Under the roof of a dark camera cabinet, a knob turns a wheel of optical filters through two gears. This plate carries both axes. Measure from the lens axis; left is as seen from the front.

- Lens view: 38 mm clear.
- Knob shaft: 7.96 mm, upright, 92 mm to the left; it turns in this plate alone. A 26 mm boss on the knob rests on the plate's top.
- Wheel axle: a shoulder screw with 5 mm of M4 thread, from below, 37 mm to the left.
- Gears: module 1, 80 and 30 teeth, each tooth 0.1 mm thin.
- Stop pin: 3 mm, 25 mm ahead of the knob shaft.
- M3 screws from above: four at 30 mm ahead and behind, 35 mm left and right; two at 30.3 mm behind, 85 and 99 mm to the left.
- Side force on the knob: 5 N.
- Room: 45 mm ahead and behind, 130 mm to the left; a gear turns 6.85 mm below the roof.
- No reflections. 300 a year.

The gears run well only if their axes are (80 + 30) / 2 = 55 mm apart and parallel. Both holes are therefore milled in one set-up, in one plate of 6061 aluminium, 160 x 76 x 6.35 mm, anodised black. An error of 0.1 mm in the distance changes the play between the teeth by 2 x tan 20° x 0.1 = 0.07 mm, out of 0.2.

The thickness uses the height under the roof and leaves the gear 0.5 mm. It holds all 5 mm of the axle's thread and gives the shaft a bearing 6.35 mm long. The bore is 8 mm, for 0.04 mm of play. The flat top round it carries the knob's boss, which steadies the knob against a finger's side push.

The stop pin is pressed into a 2.98 mm hole. Six M3 threads take the screws from above, so no nuts hang down towards the gears. The 38 mm opening leaves the lens its view.

The part in build123d (millimetres):

```python
"""Gear plate.

The solid's origin is the middle of its top face: x points right, y to the rear, z up, and the lens axis is at x = 30, y = 0.
The constants count in the cabinet's axes instead: x ahead, y right, with the lens axis at x = 3, y = 0.
"""

from build123d import *

T = 1.21
SIDES = (-1, 1)
ROOF = 446
AXIS = 3
LENS_PLATE = (77, 88, 9)
LENS_PLATE_PITCH = (60, 70)
APERTURE = 38
KNOB_Y = -92
CLICK = 45
RING_D = 44
BLOCK = (16, 24, 7)
BLOCK_PITCH = 14
GEAR_PLATE, GEAR_PLATE_Y = (160, 76, 6.35), -30
MODULE = 1
GEAR_TEETH = 80
PINION_TEETH = 30
BORE = 8
STOP_R = 25
STOP_D = 3
AXLE = 12
WHEEL_Y = KNOB_Y + MODULE * (GEAR_TEETH + PINION_TEETH) / 2
PLATE_Z = ROOF - T - GEAR_PLATE[2]
WHEEL_Z = PLATE_Z - AXLE
BLOCK_X = AXIS - RING_D / 2 - 0.3 - BLOCK[0] / 2


def grid(wide, high):
    return [Pos(i * wide / 2, j * high / 2) for i in SIDES for j in SIDES]


PLATE_SCREWS = [Pos(AXIS, 0, ROOF + LENS_PLATE[2]) * place for place in grid(*LENS_PLATE_PITCH)]
BLOCK_SCREWS = [Pos(BLOCK_X, KNOB_Y + s * BLOCK_PITCH / 2, ROOF + BLOCK[2]) for s in SIDES]
KNOB, WHEEL = Pos(AXIS, KNOB_Y) * Rot(0, 0, -CLICK), Pos(AXIS, WHEEL_Y, WHEEL_Z)


def holes(places, d, depth=12):
    with Locations(places):
        Hole(d / 2, depth)


STOP_PIN = Pos(AXIS + STOP_R, KNOB_Y)
GEAR_SEAT = Pos(AXIS, GEAR_PLATE_Y, ROOF - T) * Rot(0, 0, 90)


def on_gear_plate(*places):
    """Where the upright axes of places meet the top of the gear plate."""
    return [GEAR_SEAT.inverse() * Pos(place.position.X, place.position.Y, ROOF - T) for place in places]


with BuildPart() as plate:
    with BuildSketch():
        RectangleRounded(*GEAR_PLATE[:2], 4)
    extrude(amount=-GEAR_PLATE[2])
    holes(on_gear_plate(Pos(AXIS, 0)), APERTURE)
    holes(on_gear_plate(KNOB), BORE)
    holes(on_gear_plate(WHEEL), 4)
    holes(on_gear_plate(STOP_PIN), STOP_D - 0.02)
    holes(on_gear_plate(*PLATE_SCREWS, *BLOCK_SCREWS), 3)

result = plate.part
```
